Below the knee of a walking exoskeleton, one member carries two ankle drives down to the ankle joint. This is the right one; five a year.

Datum: knee axis and the ankle's mid-plane, in mm.
- Knee shaft 40 across, against a face 28 inboard; six M4 on 28, from inboard.
- Knee rod: pin 73 ahead of and 73 above the knee, fork slot 10.4 wide centred 41 inboard, 14 mm bush; 7.0 kN.
- Pitch drive on the knee axis: six M5 on the face 50 outboard, 55 and 66 below, 18 apart; four M4 from front and rear, 41 outboard. Its 75 crank (hub 66, eye 24) points forward in the mid-plane. Stop it at 37.5° toes up, by a heel 48 from the axis, and 41.5° toes down.
- Roll drive 118 below, from behind: body 72, flange face 34 behind the axis, twelve M3 on 83, two 3 mm dowels. Its like crank, 10 thick, points outward. Stop it at 26.5° down and 21.5° up.
- Ankle yoke: face 345 below, four M6 on 38 x 22.
- Knee moment 484 N m peak.

Cranks swing at the knee and through the middle of the leg, so the shank is built round their room. It is milled from 7075-T6.

The main body starts only 48 mm below the knee, clear of the pitch crank. A 22 mm cheek on the inner side reaches up past it to the knee shaft, and a 10 mm horn carries the rod's pin.

The body is 100 x 68 mm. The roll drive's bore takes 72.5 of that width and leaves nearly 14 a side. Its crank leaves through a window 24 mm wide, whose ends are the roll stops. The body's top stops the pitch crank: its heel with the toes up, its flank on a sloping land with the toes down.

Below the roll drive it tapers to 78 x 42 at the yoke. Four pockets leave two 4 mm side walls, a 5 mm web and a 4 mm rib. At 484 N m the top of the pockets sees about 484,000 x 34 / 314,000 = 52 MPa.

The part in FreeCAD (millimetres):

```python
"""Right shank, drawn as the left one and mirrored at the end.

x runs down from the knee axis, z outward from the body's inner face, which lies 50 inboard of the ankle's mid-plane.
y runs to the rear while the left one is drawn, and forward in the finished right one.
"""

import math
import FreeCAD as App
import Part
from FreeCAD import Vector

SHANK = 400
ANKLE_X = 232
KNEE_THROW = 73                                 # crank pin and horn pin lie this far ahead of and above their axes
KNEE_ROD_X = 191
ANKLE_CRANK = 75
ROLL_DRIVE = 118                                # knee axis to roll module
RANGES = {"ankle pitch": (-36, 40), "ankle roll": (-25, 20)}
OVERRUN, STOP_GAP = 1.5, 0.03                   # degrees from the end of a range to its stop, and the air that is left there
STOPS = {axis: (low - OVERRUN, high + OVERRUN) for axis, (low, high) in RANGES.items()}
LEAD_IN = 0.5                                   # chamfer at every seat, pilot and shaft end
PITCH = {3: 0.5, 4: 0.7, 5: 0.8, 6: 1, 8: 1.25}
CLEARANCE = {3: 3.4, 4: 4.5, 5: 5.5, 6: 6.6, 8: 9}      # ISO 273, medium
COUNTERBORE = {3: 6.2, 4: 7.6, 5: 9.2, 6: 11, 8: 14.5}
SMALL_GEAR, SMALL_MOUNT_PCD, SMALL_MOUNT_COUNT = 72, 83, 12
DOWEL_LENGTH, DOWEL_PCD, DOWEL_ANGLE, DOWEL_HOLE = 10, SMALL_MOUNT_PCD, 97.5, 3.15      # a pair, pressed half into a small hub or carrier
ROLL_CLOCK = 30
KNEE_BEARING = (40, 65, 10)                     # crossed rollers
KNEE_SHAFT_PCD = 28
KNEE_PILOT = 3
EYE_D = 24
CRANK_T = 10
ANKLE_HUB_D = 66
KNEE_EYE_D = 26
EYE_BORE = 14
SHANK_W, SHANK_D, SHANK_TOP, SHANK_TAPER, SHANK_FOOT_W, SHANK_FOOT_D = 100, 68, 48, 171, 78, 42
CHEEK_D, CHEEK_OUT, CHEEK_POCKET, ROLL_WINDOW_W = 94, 204, 4.5, 24
PITCH_LUG_ROWS, PITCH_LUG_SIDE, PITCH_LUG_FRONT = (55, 66), (-18, 0, 18), 273
UPPER_YOKE_HEIGHT, UPPER_YOKE_HOLES = 55, (38, 22)
UP, DOWN = (0, 0, 1), (0, 0, -1)


def polar(r, angle):
    return r * math.cos(math.radians(angle)), r * math.sin(math.radians(angle))


def circle_of(pcd, count, start=0):
    return [polar(pcd / 2, start + 360 * k / count) for k in range(count)]


def grid_of(w, h):
    return [(x * w / 2, y * h / 2) for x in (-1, 1) for y in (-1, 1)]


def spot(point, out):
    """The place of a hole or screw; out is the way from which it is drilled."""
    return App.Placement(Vector(*point), App.Rotation(Vector(0, 0, 1), Vector(*out)))


def spots(points, z, out=UP):
    return [spot((x, y, z), out) for x, y in points]


def outline(*corners):
    """A closed figure through (x, y) or, with a rounded corner, (x, y, radius)."""
    points = [Vector(c[0], c[1], 0) for c in corners]
    count = len(points)
    bends = []
    for k, (point, corner) in enumerate(zip(points, corners)):
        if len(corner) < 3:
            bends.append([point])
            continue
        radius = corner[2]
        back = (points[k - 1] - point).normalize()
        ahead = (points[(k + 1) % count] - point).normalize()
        inward = (back + ahead).normalize()
        half = back.getAngle(ahead) / 2
        reach = radius / math.tan(half)
        bends.append([point + back * reach, point + inward * (radius / math.sin(half) - radius), point + ahead * reach])
    edges = []
    for k, bend in enumerate(bends):
        if len(bend) == 3:
            edges.append(Part.Arc(*bend).toShape())
        edges.append(Part.LineSegment(bend[-1], bends[(k + 1) % count][0]).toShape())
    return Part.Face(Part.Wire(edges))


def panel(x0, x1, y0, y1, radius):
    return outline((x0, y0, radius), (x1, y0, radius), (x1, y1, radius), (x0, y1, radius))


def both_sides(*corners):
    """Corners of a figure that is symmetric about its x axis, from those of one side."""
    return [*corners, *[(x, -y, *r) for x, y, *r in reversed(corners) if y]]


def disc(d, at=(0, 0)):
    return Part.Face(Part.Wire([Part.makeCircle(d / 2, Vector(at[0], at[1], 0))]))


FLAT = App.Placement()
SIDE = App.Placement(Vector(0, 0, 0), App.Rotation(Vector(1, 0, 0), 90))      # figures in (x, z)


def slab(figure, start, end, plane=FLAT):
    """Extrudes a figure from start to end along the plane's normal."""
    solid = figure.translated(Vector(0, 0, start)).extrude(Vector(0, 0, end - start))
    return solid.transformed(plane.toMatrix())


def cut(shape, figure, start, end, plane=FLAT):
    return shape.cut(slab(figure, start, end, plane))


def section(*corners):
    """Half section of a round piece from (diameter, z)."""
    points = [Vector(d / 2, 0, z) for d, z in corners]
    return Part.Face(Part.makePolygon(points + [points[0]]))


def turned(*corners):
    return section(*corners).revolve(Vector(0, 0, 0), Vector(0, 0, 1), 360)


def drill(shape, tool, places):
    return shape.cut([tool.transformed(place.toMatrix()) for place in places])


def plain(d, depth):
    return turned((0, 0), (d, 0), (d, -depth), (0, -depth))


def tapped(d, depth):
    """A blind thread, with three pitches of core hole under it."""
    core, floor = d - PITCH[d], -depth - 3 * PITCH[d]
    return turned((0, 0), (d, 0), (d, -depth), (core, -depth), (core, floor), (0, floor))


def counterbored(d, sink, grip):
    """Placed where the head bears."""
    return turned((0, sink), (COUNTERBORE[d], sink), (COUNTERBORE[d], 0), (CLEARANCE[d], 0), (CLEARANCE[d], -grip), (0, -grip))


def seat(d, depth):
    """A bore that fits, with its lead-in."""
    return turned((0, 0), (d + 2 * LEAD_IN, 0), (d, -LEAD_IN), (d, -depth), (0, -depth))


def mount_holes():
    """Threads in the carrier's flange, for the link that carries it."""
    return circle_of(SMALL_MOUNT_PCD, SMALL_MOUNT_COUNT)


def dowel_points(turn=0):
    return [polar(DOWEL_PCD / 2, turn + s * DOWEL_ANGLE) for s in (-1, 1)]


def dowel_hole():
    """Diameter and depth of the hole that a gear's dowel slips into."""
    return DOWEL_HOLE, DOWEL_LENGTH / 2 + 1


def by_flank(hub, eye, throw, rise, off, along):
    """A point off from a crank's axis, square to its upper (off > 0) or lower flank, and along that; the crank points forward and rises by this angle."""
    slope = rise - math.copysign(math.degrees(math.asin((hub - eye) / 2 / throw)), off)
    (ox, oy), (ax, ay) = polar(off, 180 - slope), polar(along, 270 - slope)
    return ox + ax, oy + ay


KNEE_SHAFT_HOLES = circle_of(KNEE_SHAFT_PCD, 6)
SHANK_IN = ANKLE_X - SHANK_W / 2
SHANK_L = SHANK - UPPER_YOKE_HEIGHT
CHEEK_T, HORN_IN = CHEEK_OUT - SHANK_IN, KNEE_ROD_X - CRANK_T / 2 - SHANK_IN
ROLL_GEAR_SCREWS = [spot((ROLL_DRIVE + x, SHANK_D / 2 - 8, SHANK_W / 2 + z), (0, -1, 0)) for x, z in mount_holes()]
ROLL_DOWEL_HOLES = [spot((ROLL_DRIVE + x, SHANK_D / 2, SHANK_W / 2 - z), (0, 1, 0)) for x, z in dowel_points(ROLL_CLOCK)]
SHANK_YOKE_HOLES = [spot((SHANK_L, y, SHANK_W / 2 + z), (1, 0, 0)) for z, y in grid_of(*UPPER_YOKE_HOLES)]
KNEE_SHAFT_SCREWS = spots(KNEE_SHAFT_HOLES, CHEEK_T - KNEE_PILOT - 8, DOWN)
SHANK_SLOPE = (SHANK_D - SHANK_FOOT_D) / 2 / (SHANK_L - SHANK_TAPER)
SHANK_CLIP_HOLES = [spot((SHANK_TAPER - 3, SHANK_D / 2, SHANK_W - 15), (0, 1, 0)),
                    spot((SHANK_L - 6, SHANK_FOOT_D / 2 + 6 * SHANK_SLOPE, SHANK_W / 2), (SHANK_SLOPE, 1, 0))]


def roll_window_end(angle):
    """Where the roll crank's flank crosses the shank's outer face when it has swung by this angle."""
    normal = math.radians(angle) + math.acos((ANKLE_HUB_D - EYE_D) / 2 / ANKLE_CRANK)
    return (ANKLE_HUB_D / 2 + STOP_GAP - SHANK_W / 2 * math.cos(normal)) / math.sin(normal)


def horn():
    eye, cheek, pin, radius = KNEE_EYE_D / 2, CHEEK_D / 2, -KNEE_THROW, 10
    root = Vector(-cheek, -20, 0)
    bend_x, bend_y = -cheek - radius, pin + eye + radius        # centre of the rounded inner corner
    bend_start, bend_end = Vector(-cheek, bend_y, 0), Vector(bend_x, pin + eye, 0)
    dx, dy = polar(radius, -45)
    bend_mid = Vector(bend_x + dx, bend_y + dy, 0)
    eye_top, eye_tip, eye_low = Vector(pin, pin + eye, 0), Vector(pin - eye, pin, 0), Vector(pin, pin - eye, 0)
    # the lower edge leaves the eye along x and sweeps up to the cheek
    heel = Vector(64, -cheek, 0)
    run, rise = heel.x - eye_low.x, heel.y - eye_low.y
    sweep = (run ** 2 + rise ** 2) / (2 * rise)
    half = math.atan2(rise, run)
    sweep_mid = eye_low + Vector(sweep * math.sin(half), sweep * (1 - math.cos(half)), 0)
    corner = Vector(64, -20, 0)
    edges = [Part.LineSegment(root, bend_start),
             Part.Arc(bend_start, bend_mid, bend_end),
             Part.LineSegment(bend_end, eye_top),
             Part.Arc(eye_top, eye_tip, eye_low),
             Part.Arc(eye_low, sweep_mid, heel),
             Part.LineSegment(heel, corner),
             Part.LineSegment(corner, root)]
    return Part.Face(Part.Wire([e.toShape() for e in edges]))


def make_left_shank():
    half, foot, cheek, mid, inset = SHANK_D / 2, SHANK_FOOT_D / 2, CHEEK_D / 2, SHANK_W / 2, (SHANK_W - SHANK_FOOT_W) / 2
    shank = slab(outline(*both_sides((SHANK_TOP, half, 5), (SHANK_TAPER, half), (SHANK_L, foot))), 0, SHANK_W)
    # the pitch crank's flank meets this land with the toes down
    land = [by_flank(ANKLE_HUB_D, EYE_D, ANKLE_CRANK, -STOPS["ankle pitch"][1], -ANKLE_HUB_D / 2 - STOP_GAP, along) for along in (30, 65)]
    shank = cut(shank, outline(*land, (land[0][0], land[1][1])), 0, SHANK_W)
    for z, s in ((0, 1), (SHANK_W, -1)):
        shank = cut(shank, outline((SHANK_TAPER, z), (SHANK_L, z + s * inset), (SHANK_L, z)), -half, half, SIDE)
    shank = shank.fuse(slab(outline((-cheek, -cheek), (64, -cheek), (75, -half, 10), (90, -half), (90, half), (75, half, 10),
                                    (64, cheek, 10), (-cheek, cheek, cheek - 1)), 0, CHEEK_T)).removeSplitter()
    shank = shank.fuse(slab(horn(), HORN_IN, HORN_IN + CRANK_T)).removeSplitter()
    shank = drill(shank, seat(EYE_BORE, CRANK_T), spots([(-KNEE_THROW, -KNEE_THROW)], HORN_IN, DOWN))
    # recesses in the inner face
    shank = cut(shank, outline((-39, -39, 7), (36, -39, 7), (36, -23, 3), (88, -23, 7), (88, 23, 7), (36, 23, 3), (36, 39, 7), (-39, 39, 38)), 0, CHEEK_POCKET)
    shank = cut(shank, panel(148, 166, -23, 23, 4.5), 0, 18)
    shank = drill(shank, tapped(3, 5), [spot((32, -27, CHEEK_POCKET), DOWN), spot((102, -15, 0), DOWN)])
    # knee shaft
    shank = drill(shank, seat(KNEE_BEARING[0], KNEE_PILOT), spots([(0, 0)], CHEEK_T))
    shank = drill(shank, counterbored(4, 8, 9), KNEE_SHAFT_SCREWS)
    # roll module and the window for its crank, whose ends are the roll axis' stops
    shank = drill(shank, seat(SMALL_GEAR, half), [spot((ROLL_DRIVE, half, mid), (0, 1, 0))])
    shank = cut(shank, disc(SMALL_GEAR + 0.5, (ROLL_DRIVE, mid)), 0, half, SIDE)
    shank = drill(shank, counterbored(3, SHANK_D, 8), ROLL_GEAR_SCREWS)
    shank = drill(shank, seat(*dowel_hole()), ROLL_DOWEL_HOLES)
    below, above = (roll_window_end(abs(end)) for end in STOPS["ankle roll"])
    shank = cut(shank, panel(ROLL_DRIVE - above, ROLL_DRIVE + below, -ROLL_WINDOW_W / 2, ROLL_WINDOW_W / 2, 6.5), mid + 8, SHANK_W)
    # four pockets leave an H section with a rib down its middle
    top, end, lean = SHANK_TAPER + 3, SHANK_L - 10, inset / (SHANK_L - SHANK_TAPER)
    for s in (-1, 1):
        wall = [(x, mid + s * (mid - 4 - lean * (x - SHANK_TAPER)), 5.5) for x in (end, top)]
        pocket = outline((top, mid + s * 2, 5.5), (end, mid + s * 2, 5.5), *wall)
        shank = cut(shank, pocket, 2.5, half, SIDE)
        shank = cut(shank, pocket, -half, -2.5, SIDE)
    # threads for the pitch module and the yoke
    shank = drill(shank, tapped(5, 13), spots([(x, y) for x in PITCH_LUG_ROWS for y in PITCH_LUG_SIDE], SHANK_W))
    shank = drill(shank, tapped(4, 9), [spot((x, s * half, PITCH_LUG_FRONT - SHANK_IN), (0, s, 0)) for x in PITCH_LUG_ROWS for s in (-1, 1)])
    shank = drill(shank, plain(6, 10), SHANK_YOKE_HOLES)
    shank = drill(shank, tapped(3, 5), SHANK_CLIP_HOLES)
    return shank.removeSplitter()


piece = make_left_shank()

result = piece.mirror(Vector(0, 0, 0), Vector(0, 1, 0))
Part.show(result)
```
